Inside a toy gearbox, this gear turns the motor's rotation through a right angle, reduces it 5:1 and passes it on to a 42-tooth gear. It runs at 1,400 rpm on a 4 mm brass sleeve; measured along the sleeve from the motor's axis, the eight-tooth motor pinion (module 0.5, tip diameter 5.15 mm) reaches from 7.5 to 12.5 mm off the sleeve's axis, the 42-tooth gear lies at 8.2 to 10.2 mm on a parallel shaft 13.45 mm away, with a profile shift of -0.55, and a thrust face stands at 10.7 mm. On the other side there is room to -5.8 mm, a spacer on the parallel shaft limits the radius to 10.9 mm, the motor shaft's end comes within 5 mm of the sleeve's axis, and the stalled motor gives 1.9 mN m; 50,000 a year, running dry.

Dry running on brass at 1,400 rpm points to acetal, and moulding gives both sets of teeth in one piece.

A reduction of 5:1 from eight teeth needs 40 crown teeth. They stand on the face of a 21.3 mm disc, from 9.6 to 10.6 mm radius, inside the spacer's limit. Behind the disc is a 12-tooth pinion of module 0.5. Its shift of +0.55 matches the mating gear and leaves about 0.6 mm of wall over the bore.

A gear loaded on its face tends to tip. I make it 16.2 mm long, nearly all the length available, which leaves 0.3 mm of end play. With a 4.12 mm bore, the play on the sleeve lets the teeth move by less than 0.1 mm: 0.12 / 16.2 x 10.1 = 0.07 mm. The hub on the motor side is 6.2 mm in diameter, clear of the motor shaft's end.

The motor pinion pushes the gear against the thrust face, so the teeth are set at full depth there. At stall the 12-tooth pinion passes 1.9 x 5 / 3 = 3.2 N.

CAD program (CadQuery, mm):

```python
"""Crown gear."""

from math import acos, cos, degrees, radians, sin, tan
import cadquery as cq

CORE_DRAFT = 0.6
MODULE, PRESSURE_ANGLE, BACKLASH = 0.5, 20, 0.08
CROWN_TEETH = 40
CROWN_PINION_TEETH = 12
SECOND_SHIFT = 0.55
GEAR_ROOM = 14.2
FINAL_HUB = 3.5
CROWN_LENGTH = 16.2
CROWN_END = GEAR_ROOM - FINAL_HUB
CROWN_HUB, CROWN_TIP, CROWN_ROOT, CROWN_BACK = CROWN_END - CROWN_LENGTH, 1.7, 2.8, 4
CROWN_FACE, CROWN_PLAY = (9.6, 10.6), 0.12
SLEEVE_D = 4
BUSH_D = 6


def polar(r, angle):
    return (r * cos(radians(angle)), r * sin(radians(angle)))


def gear_outline(teeth, shift, z=0):
    """Involute teeth, the first on +x."""
    pressure = radians(PRESSURE_ANGLE)
    pitch_r = MODULE * teeth / 2
    base_r, root_r, tip_r = pitch_r * cos(pressure), pitch_r + MODULE * (shift - 1.25), pitch_r + MODULE * (shift + 0.85)
    thickness = MODULE * (radians(90) + 2 * shift * tan(pressure)) - BACKLASH

    def half_angle(r):
        roll = acos(min(base_r / r, 1))
        return degrees(thickness / (2 * pitch_r) + tan(pressure) - pressure - tan(roll) + roll)

    middle_r = (base_r + tip_r) / 2
    foot, flank, tip = (half_angle(r) for r in (base_r, middle_r, tip_r))
    step = 360 / teeth
    sketch = cq.Workplane("XY", origin=(0, 0, z)).moveTo(*polar(root_r, -foot))
    for k in range(teeth):
        middle = step * k
        sketch = (
            sketch.lineTo(*polar(base_r, middle - foot))
            .threePointArc(polar(middle_r, middle - flank), polar(tip_r, middle - tip))
            .lineTo(*polar(tip_r, middle + tip))
            .threePointArc(polar(middle_r, middle + flank), polar(base_r, middle + foot))
            .lineTo(*polar(root_r, middle + foot))
            .lineTo(*polar(root_r, middle + step - foot))
        )
    return sketch.close()


def make_crown_gear():
    inner, outer = CROWN_FACE
    crown = cq.Workplane("XY", origin=(0, 0, CROWN_ROOT)).circle(outer + 0.05).extrude(CROWN_BACK - CROWN_ROOT)
    hub = (
        cq.Workplane("XY", origin=(0, 0, CROWN_ROOT))
        .circle((BUSH_D + 0.2) / 2)
        .extrude(CROWN_HUB - CROWN_ROOT, taper=CORE_DRAFT)
    )
    pinion = gear_outline(CROWN_PINION_TEETH, SECOND_SHIFT, CROWN_BACK).extrude(CROWN_END - CROWN_BACK)
    tooth = (
        cq.Workplane("XY", origin=((inner + outer) / 2, 0, CROWN_TIP))
        .rect(outer - inner - 0.1, 0.4)
        .workplane(offset=CROWN_ROOT - CROWN_TIP)
        .rect(outer - inner, 1.1)
        .loft()
        .val()
    )
    teeth = cq.Workplane("XY").polarArray(0, 0, 360, CROWN_TEETH).eachpoint(lambda loc: tooth.moved(loc))
    bore = (
        cq.Workplane("XY", origin=(0, 0, CROWN_HUB))
        .circle((SLEEVE_D + CROWN_PLAY) / 2)
        .extrude(CROWN_LENGTH)
    )
    lead_in = cq.Solid.makeCone(SLEEVE_D / 2 + 0.3, SLEEVE_D / 2, 0.3, pnt=cq.Vector(0, 0, CROWN_HUB))
    return crown.union(hub).union(pinion).union(teeth).cut(bore).cut(lead_in)


result = make_crown_gear()
```
